The front of a two-wheeled maze robot slides on the floor. This part carries it there. Datum: floor z 0, wheel axis y 0, nose toward −y.

- It sits under a flat board at z 2.2.
- The board's rounded edge is at y −49.5 on the centre line and at −49.25 when 4 mm off it. The part must not stick out.
- Behind it, a film skirt reaches forward to y −39.4.
- Self-adhesive PTFE tape, 0.25 mm thick, covers its underside and touches the floor. The tape is replaced when worn and has to follow the surface without a kink.
- Load: 0.5 N while running at up to 4 m/s; 15 N when someone presses on the robot.
- Floor joints have steps of 1 mm, met at speed going forward.
- Ten a year.

Forward steps decide the shape. A 16° ramp runs from the sole to the front end at y −49. With the tape on, it rises to 1.5 mm over the floor, so a 1 mm step meets the slope and not a face.

The skirt leaves little room behind. The rear ramp is 1.5 mm long and rises only 0.4 mm, so a higher step will catch when the robot reverses. I accept that to keep the long ramp in front.

The sole is at z 0.25, the tape's thickness. Its flat is about 2 mm long and 8 mm wide, so the 15 N press gives 1 MPa. The edges to both ramps are rounded to 2 mm radius, which lets the tape follow.

It carries little load and the tape does the sliding, so PETG is enough. It is printed solid on its flat top, in fine layers for the ramps.

The part in OpenSCAD (millimetres):

```openscad
// Nose skid

$fn = 96;

CLEARANCE = 2.2;
SKID_W = 8;
SKID_Y = [-49, -39.8];
SKID_FLAT_Y = [-43.8, -41.3];
SKID_RAMP = 16;
SKID_BLEND = 2;
GLIDE_T = 0.25;

function arc(centre, r, from, to, steps = 8) =
    [for (i = [0:steps]) let (a = from + (to - from) * i / steps)
        centre + r * [cos(a), sin(a)]];

// Side view of the nose skid, down to that height over the floor, with a ramp at each end.
module ski(sole) {
    slope = tan(SKID_RAMP);
    ends = [for (i = [0, 1]) [SKID_Y[i], sole + abs(SKID_Y[i] - SKID_FLAT_Y[i]) * slope]];
    setback = SKID_BLEND * tan(SKID_RAMP / 2);  // from the corner to where the blend starts

    polygon(concat(
        [[SKID_Y[0], CLEARANCE], ends[0]],
        arc([SKID_FLAT_Y[0] + setback, sole + SKID_BLEND], SKID_BLEND, 270 - SKID_RAMP, 270),
        arc([SKID_FLAT_Y[1] - setback, sole + SKID_BLEND], SKID_BLEND, 270, 270 + SKID_RAMP),
        [ends[1], [SKID_Y[1], CLEARANCE]]
    ));
}

module skid() {
    rotate([90, 0, 90])
        linear_extrude(SKID_W, center = true)
            ski(GLIDE_T);
}

skid();
```
